This is the metal skeleton of a battery's positive plate. It carries the paste and brings its current to a connecting strap above.

Datum: middle of the plate's foot. The paste is 1.2 mm thick at the foot and 1.6 mm at the top, and must cover the metal on both faces. Separator mats on either side reach y = ±58 mm and 137 mm high. They should overhang the plate by at least 1.5 mm at the sides and 4 mm at the top. The strap's underside is 138.5 mm up. It takes a lug 20 mm wide, centred at y = 28 mm, to a depth of 3.5 mm.

Five plates share 380 A for 30 s. First sets are dry, and the maker has no lead strip; acid-filled batteries will use lead alloy. With 30 in each battery, we need 6 million a year.

At 6 million a year the grid has to fall from a press, so it is a flat punching from strip 0.9 mm thick. The dry sets use copper, a soft strip that punches well; it must never meet the acid.

The plate is 112 x 132 mm, which leaves the mats 2 mm of overhang at each side and 5 mm at the top. The strip is thinner than the paste, so 0.15 mm covers each face at the foot and 0.35 mm at the top.

Eight columns and eleven rows of windows, each about 12.2 x 10.1 mm, let the paste key through from face to face. Wires between them are 1.5 mm wide and the frame is 2 mm. Current gathers upward, so the top bar is 4 mm.

The lug rises 10 mm and so enters the strap by 3.5 mm. Its section is 20 x 0.9 = 18 mm², which carries 76 A at 4.2 A/mm².

The part in CadQuery (millimetres):

```python
"""Positive grid."""

import cadquery as cq

PLATE_W, PLATE_H, FRAME, TOP_BAR, LUG_W, LUG_H, LUG_Y = 112, 132, 2, 4, 20, 10, 28
POS_GRID_T = 0.9
COLUMNS = 8
ROWS = 11
WIRE = 1.5
MESH_W, MESH_H = (PLATE_W - 2 * FRAME + WIRE) / COLUMNS, (PLATE_H - FRAME - TOP_BAR + WIRE) / ROWS
MESH_Z = (FRAME + PLATE_H - TOP_BAR) / 2
GRID_OUTLINE = [(-PLATE_W / 2, 0), (PLATE_W / 2, 0), (PLATE_W / 2, PLATE_H), (LUG_Y + LUG_W / 2, PLATE_H),
                (LUG_Y + LUG_W / 2, PLATE_H + LUG_H), (LUG_Y - LUG_W / 2, PLATE_H + LUG_H),
                (LUG_Y - LUG_W / 2, PLATE_H), (-PLATE_W / 2, PLATE_H)]


def grid(thickness):
    """A punched mesh with a heavier top bar and a lug"""
    return (
        cq.Workplane("YZ", origin=(-thickness / 2, 0, 0))
        .polyline(GRID_OUTLINE).close()
        .center(0, MESH_Z)
        .rarray(MESH_W, MESH_H, COLUMNS, ROWS)
        .rect(MESH_W - WIRE, MESH_H - WIRE)
        .extrude(thickness)
    )


result = grid(POS_GRID_T)
```
